This rear half of an outdoor padlock's housing (200,000 a year; sizes in mm) meets a front half at a flat seam through the shackle leg's axis (x = 0, z from the foot); the front has 2.65 holes (the lower one 2.8 long), 5 deep and recessed to 4.2 outside, at x 8.5, z 5.5 and 31. On the axis are a 5 spring from z 2.4, an 8 × 0.5 washer, 8.4 sleeves from z 9.4 to 29.2 that push up with 300 N and sink 1.8 with 1.2 wide keys toward +x at radius 5, 13.5 × 3.2 dials at z 11.6, 18.2 and 24.8, and the 3.6 leg, whose teeth reach radius 3.2 and z 32 and whose 1.4 wide stop tooth reaches radius 2.8 and comes down to z 33.4 toward +x or 36.1 rearward. A 6.8 collar with a 4.4 waist at z 33.9 to 35.5 stands at x 15.6, and a 0.2 × 7.8 leaf at x 9.8.

Half-bores, slots and pockets all open at the seam, so one straight draw makes them. That suits zinc die casting, then tumbling and paint against rain.

The sleeves run in an 8.7 mm bore that steps down to 6.9 mm at z 29.2. This shoulder, shared with the front half, takes the 300 N. Over its 17 mm² that averages some 18 MPa, though draft puts the first contact at its front and rear. The bore's floor stops the washer after 1.8 mm, and a keyway in the lower ribs guides the sunk keys.

Two pockets take the stop tooth: a deep one toward +x and a shallow one to the rear. A web enters the collar's waist, and two small ribs press on the collar by 0.04 mm.

Two tapered posts, 2.6 mm at the root, fill the front's holes with 0.05 mm of play across and act as dowels. They are cast without heads and spun into 3.4 mm heads after closing. Pockets with walls of about 1.3 mm save weight.

CAD program (FreeCAD, mm):

```python
"""Rear half. Here x = 0 is the line of the posts, so the shackle leg's axis lies at x = -8.5; the seam is y = 0, and the rear is +y."""

import FreeCAD as App
import Part
from FreeCAD import Vector
from math import cos, radians, sin, sqrt, tan

BODY_H = 37.5
MID = BODY_H / 2
BARREL = ((12.8, 6.0), (14.8, 6.4), 1.0)  # half width and depth at the ends, the same at the waist, fullness
NECK = ((11.6, 4.7), (13.9, 5.2), 1.15)
ARCH_CROWN, ARCH_FOOT, ARCH_X = 17.9, 13.2, 15  # the shoulders, from MID
BAND_Y, BAND_H, RAMP, BAND_R = 5.5, 17.4, 28, 1.5
EDGE_R, BLEND_R = 0.5, 0.3
MARK_X, MARK_W, MARK_H, MARK_LEAN = -14.1, 2.5, 2.9, 5  # the sunk triangles
PAST_X, PAST_Y = 16, 7  # where cuts have left the body
SKIN_DRAFT, POCKET_DRAFT, DRAFT = 3, 2.5, 1
RIVETS = (5.5, 31)
RECESS_Y = 5
HEAD_D = 3.4
HEAD_RIM = 0.7
HEAD_DOME = 0.4
POST_D = 2.6
PLAY = 0.3  # between two castings, and across a bore that the seam splits
CLOSE_PLAY = 0.2  # across the keyway
AXIS_X, SPAN, WIRE = -8.5, 15.6, 3.6
TOOTH_W = 1.4
TOOTH_H = 2.2
TOOTH_GAP = 0.4
INDEX_Z = 33.4
INDEX_R = 2.8
LIFT = 5.1
SINK = 1.8
NOTCH_R = 3.2
DIGITS = 10
PITCH = 6.6
DIAL_MID = 18.2
DIAL_D = 13.5
STEP = 360 / DIGITS
DIALS = [DIAL_MID + k * PITCH for k in (-1, 0, 1)]
GROOVE_W = 1.25
GROOVE_LIP = sqrt(DIAL_D**2 - GROOVE_W**2) / 2
SLOT_H, SLOT_END = 3.7, -3.1
DIAL_ROOM_D = 14.4
SLEEVE_D = 8.4
ROOM_D = 6.9
LEDGE = 1.9
STACK_Z = 9.4
KEY_R = 5
KEY_W = 1.2
STACK_TOP = STACK_Z + 3 * PITCH
TEETH = [STACK_Z + k * PITCH - LEDGE - TOOTH_GAP - TOOTH_H for k in (1, 2, 3)]
RESET_TOUCH = STACK_TOP - TEETH[-1]  # the lift at which the turned leg's teeth stand on the sleeves
RESET_LIFT = RESET_TOUCH - SINK
COLLAR_D = 6.8
COLLAR_Z = 32.7
FOOT_H = 1.2
WAIST_D = 4.4
WAIST_H = 1.6
WAIST_PLAY = 0.4
BEAD_R, BEAD_TOP, BEAD_SPREAD, CRUSH = 0.5, 36.7, 60, 0.04  # the ribs that pinch it
WASHER_D = 8
WASHER_T = 0.5
SPRING_D = 5
SPRING_Z = 2.4
LEAF_T = 0.2
LEAF_W = 7.8
LEAF_R = 0.8
LEAF_PLAY = 0.05
FOLD_FLAT = 0.3
NOSE_IN = 60
NOSE_FLANK = 0.8
PRESS = 0.25
BEND_R = LEAF_R + LEAF_T / 2
NOSE_AT = GROOVE_LIP + sqrt((LEAF_R + LEAF_T) ** 2 - GROOVE_W**2 / 4) - PRESS  # the leaf's bent fingers press into grooves in the dials, half a digit's step in front of the seam
FINGER_X = AXIS_X + NOSE_AT * cos(radians(STEP / 2)) + NOSE_FLANK * sin(radians(NOSE_IN)) + BEND_R * (1 - 2 * cos(radians(NOSE_IN)))
LEAF_X = FINGER_X + 2 * BEND_R + FOLD_FLAT + LEAF_T / 2  # the plate's back
WALL, POCKET_R, CORNER_R, RIB_T, STAGGER, SLOT_LEAD = 1.3, 0.6, 0.4, 1.2, 0.9, 0.5
FLOOR_Y = LEAF_W / 2 + BLEND_R  # the leaf's edges stand where the floor's blends begin
WEB_X, BACK_T = 2.3, 1.5  # the web that carries the posts, the wall behind the leaf
SLOT_FOOT, SLOT_TOP = DIALS[0] - SLOT_H / 2, DIALS[-1] + SLOT_H / 2
BORE_FOOT = STACK_Z - WASHER_T - SINK  # the washer lands here, and ends the resetting stroke
BACK_X = LEAF_X + LEAF_W / 2 * tan(radians(DRAFT))
RIB_END = LEAF_X - LEAF_T - LEAF_PLAY - LEAF_W / 2 * tan(radians(DRAFT))
POCKETS = [  # from x, to x, from z, to z
    (BACK_X + BACK_T, PAST_X, SLOT_FOOT, SLOT_TOP),
    (WEB_X, PAST_X, SLOT_TOP + RIB_T, COLLAR_Z - PLAY - RIB_T),
    (WEB_X, PAST_X, WALL, SLOT_FOOT - RIB_T),
    (AXIS_X + NOTCH_R + RIB_T, WEB_X, RIVETS[1] + WEB_X, BODY_H),
    (AXIS_X + NOTCH_R + RIB_T, -WEB_X, STACK_TOP + RIB_T, BODY_H),
    (AXIS_X + SPRING_D / 2 + WALL, -WEB_X, WALL, BORE_FOOT - RIB_T),
]


def lean(run, draft=DRAFT):
    """How far a drafted face leans over run."""
    return abs(run) * tan(radians(draft))


def swell(ends, waist, fullness):
    """The rear half of a barrel with a rounded plan; it starts a little in front of the parting."""
    sections = []
    for z, (a, b) in ((-1, ends), (MID, waist), (BODY_H + 1, ends)):
        flank = fullness * b
        side = [(a, -0.5), (a - flank * tan(radians(SKIN_DRAFT)), flank), (0.8 * a, (32 * b + 1 - 10 * flank) / 20)]  # the curve's crown lies at b
        curve = Part.BezierCurve()
        curve.setPoles([Vector(x, y, z) for x, y in side + [(-x, y) for x, y in side[::-1]]])
        front = Part.makePolygon([Vector(-a, -0.5, z), Vector(0, -2, z), Vector(a, -0.5, z)])
        sections.append(Part.Wire([curve.toShape()] + front.Edges))
    return Part.makeLoft(sections, True, False, False, 8)


def arches(inset=0):
    """All that lies between the two arched shoulders."""
    crown, foot = ARCH_CROWN - inset, ARCH_FOOT - inset
    rise = crown - foot
    r = (ARCH_X**2 + rise**2) / (2 * rise)
    disc = Part.makeCone(r, r - lean(PAST_Y, SKIN_DRAFT), PAST_Y).rotated(Vector(0, 0, 0), Vector(1, 0, 0), -90)
    upper, lower = [disc.translated(Vector(0, 0, MID + way * (crown - r))) for way in (1, -1)]
    return upper.common(lower)


def block(x0, x1, z0, z1, depth, draft=DRAFT, corner=0):
    """A drafted block that stands on the parting face."""
    inset = lean(depth, draft)
    if not corner:
        return Part.makeWedge(x0, 0, z0, z0 + inset, x0 + inset, x1, depth, z1, z1 - inset, x1 - inset)

    def outline(y, r):
        centres = [
            (x1 - corner, z1 - corner, 0),
            (x0 + corner, z1 - corner, 90),
            (x0 + corner, z0 + corner, 180),
            (x1 - corner, z0 + corner, 270),
        ]
        ring = [
            Vector(x + r * cos(radians(start + turn)), y, z + r * sin(radians(start + turn)))
            for x, z, start in centres
            for turn in (0, 45, 90)
        ]
        edges = []
        for k in range(0, 12, 3):
            a, b, c = ring[k : k + 3]
            edges += [Part.Arc(a, b, c).toShape(), Part.makeLine(c, ring[(k + 3) % 12])]
        return Part.Wire(edges)

    part = Part.makeLoft([outline(0, corner), outline(depth, corner - inset)], True, True)
    return part.makeChamfer(BLEND_R, [e for e in part.Edges if e.CenterOfMass.y > depth - 0.01])


def seat(x, d, z0, z1):
    """Half of an upright bore, with drafted ends."""
    bore = Part.makeCylinder(d / 2, z1 - z0 + 2, Vector(x, 0, z0 - 1))
    return bore.common(block(x - d, x + d, z0, z1, d))


def off_parting(edge):
    return edge.CenterOfMass.y > 0.1


def skin():
    """The outside of a half, solid."""
    neck = swell(*NECK).common(block(-PAST_X, PAST_X, 0, BODY_H, PAST_Y, SKIN_DRAFT))
    neck = neck.makeFillet(EDGE_R, [e for e in neck.Edges if off_parting(e)])
    part = swell(*BARREL).common(arches())
    part = part.makeFillet(EDGE_R, [e for e in part.Edges if off_parting(e)])

    # Blend the neck into the shoulders
    a, b = NECK[1]
    roots = App.BoundBox(-a, -1, MID - ARCH_CROWN, a, b, MID + ARCH_CROWN)
    part = part.fuse(neck).removeSplitter()
    part = part.makeFillet(BLEND_R, [e for e in part.Edges if off_parting(e) and roots.isInside(e.BoundBox)])

    # Sunk band across the dials
    flare = BAND_H / 2 + 2 / tan(radians(RAMP))
    outline = [(0, BAND_H / 2), (0, -BAND_H / 2), (2, -flare), (2, flare), (0, BAND_H / 2)]
    band = Part.Face(Part.makePolygon([Vector(-PAST_X, BAND_Y + y, DIAL_MID + z) for y, z in outline]))
    band = band.extrude(Vector(2 * PAST_X, 0, 0))
    band = band.makeFillet(
        BAND_R, [e for e in band.Edges if e.BoundBox.YMax < BAND_Y + 0.1 and e.BoundBox.ZLength < 0.1]
    )
    part = part.cut(band)
    rim = [e for e in part.Edges if e.BoundBox.YMin > BAND_Y - 0.1 and not isinstance(e.Curve, Part.Line)]
    return part.makeFillet(BAND_R, rim)


def hollows():
    """What is cored out of both halves from the parting face."""
    # Pockets that lighten the casting
    pockets = [block(*pocket, FLOOR_Y, POCKET_DRAFT, POCKET_R) for pocket in POCKETS]
    part = pockets[0].multiFuse(pockets[1:])
    (a0, b0), (a1, b1), fullness = BARREL
    part = part.common(swell((a0 - WALL, b0 - WALL), (a1 - WALL, b1 - WALL), fullness))
    part = part.common(arches(WALL))
    # Dial slots, which run on inside to the leaf's back wall
    for z in DIALS:
        part = (
            part.fuse(block(-PAST_X, SLOT_END, z - SLOT_H / 2, z + SLOT_H / 2, PAST_Y))
            .fuse(block(-PAST_X, BACK_X, z - SLOT_H / 2, z + SLOT_H / 2, FLOOR_Y, corner=CORNER_R))
            .fuse(seat(AXIS_X, DIAL_ROOM_D, z - SLOT_H / 2, z + SLOT_H / 2))
        )
    # The leaf's slot: the wall is open behind each rib's end, which spares the die a thin blade, and the mouth is flared
    for z in DIALS[:2]:
        part = part.fuse(block(RIB_END, BACK_X + 2 * BACK_T, z + SLOT_H / 2 - STAGGER, z + PITCH - SLOT_H / 2 + STAGGER, FLOOR_Y, corner=CORNER_R))
    part = part.fuse(block(RIB_END - SLOT_LEAD, BACK_X + SLOT_LEAD, SLOT_FOOT - SLOT_LEAD, SLOT_TOP + SLOT_LEAD, SLOT_LEAD + 0.1, 45))
    # Spring pocket, sleeve bore, room of the top tooth, guide of the leg
    part = (
        part.fuse(seat(AXIS_X, SPRING_D + PLAY, SPRING_Z, STACK_Z))
        .fuse(seat(AXIS_X, SLEEVE_D + PLAY, BORE_FOOT - lean(WASHER_D / 2), STACK_TOP + lean(SLEEVE_D / 2)))
        .fuse(seat(AXIS_X, ROOM_D, SLOT_TOP, TEETH[-1] + TOOTH_H + LIFT))
        .fuse(seat(AXIS_X, WIRE + PLAY, SLOT_TOP, BODY_H + 1))
    )
    # Keyway of the long keys, and the notch of the index tooth
    part = part.fuse(block(AXIS_X, AXIS_X + KEY_R + PLAY, SLOT_FOOT - SINK, DIALS[-1], (KEY_W + CLOSE_PLAY) / 2))
    part = part.fuse(block(AXIS_X, AXIS_X + NOTCH_R, INDEX_Z, BODY_H + 1, (TOOTH_W + PLAY) / 2))
    # Seat of the collar, with two crush ribs
    x, waist = AXIS_X + SPAN, COLLAR_Z + FOOT_H
    part = (
        part.fuse(seat(x, COLLAR_D + PLAY, COLLAR_Z - PLAY, waist + WAIST_PLAY))
        .fuse(seat(x, WAIST_D + PLAY, COLLAR_Z, BODY_H))
        .fuse(seat(x, COLLAR_D + PLAY, waist + WAIST_H - lean(COLLAR_D / 2), BODY_H + 1))
    )
    reach = COLLAR_D / 2 - CRUSH + BEAD_R
    for way in (-1, 1):
        angle = radians(90 + way * BEAD_SPREAD / 2)
        foot = Vector(x + reach * cos(angle), reach * sin(angle), COLLAR_Z - PLAY)
        part = part.cut(Part.makeCylinder(BEAD_R, BEAD_TOP - COLLAR_Z + PLAY, foot))
    # Triangles of the reading line
    slope = radians(MARK_LEAN)
    for z, way in ((SLOT_FOOT, -1), (SLOT_TOP, 1)):
        corners = [
            Vector(MARK_X + run * sin(slope), y, z + way * run * cos(slope))
            for y, run in ((0, -0.2), (MARK_W / 2, MARK_H), (0, MARK_H), (0, -0.2))
        ]
        part = part.fuse(Part.Face(Part.makePolygon(corners)).extrude(Vector(-2, 0, 0)))
    return part


def rear_hollows():
    """The rear half also has the reset pocket."""
    half = (TOOTH_W + PLAY) / 2
    return hollows().fuse(block(AXIS_X - half, AXIS_X + half, INDEX_Z + RESET_LIFT - PLAY, BODY_H + 1, INDEX_R + PLAY))


def post():
    """A rivet post along z, with its domed head as spun; it is cast as a plain tapered pin, 6.8 long."""
    top = RECESS_Y + HEAD_RIM + HEAD_DOME
    dome_r = (HEAD_D**2 / 4 + HEAD_DOME**2) / (2 * HEAD_DOME)
    pin = Part.makeCone(POST_D / 2, POST_D / 2 - lean(RECESS_Y), RECESS_Y)
    head = Part.makeCylinder(HEAD_D / 2, top - RECESS_Y, Vector(0, 0, RECESS_Y))
    head = head.common(Part.makeSphere(dome_r, Vector(0, 0, top - dome_r)))
    return pin.fuse(head)


part = skin().cut(rear_hollows())
for z in RIVETS:
    part = part.fuse(post().rotated(Vector(0, 0, 0), Vector(1, 0, 0), 90).translated(Vector(0, 0, z)))

result = part.removeSplitter()
Part.show(result)
```
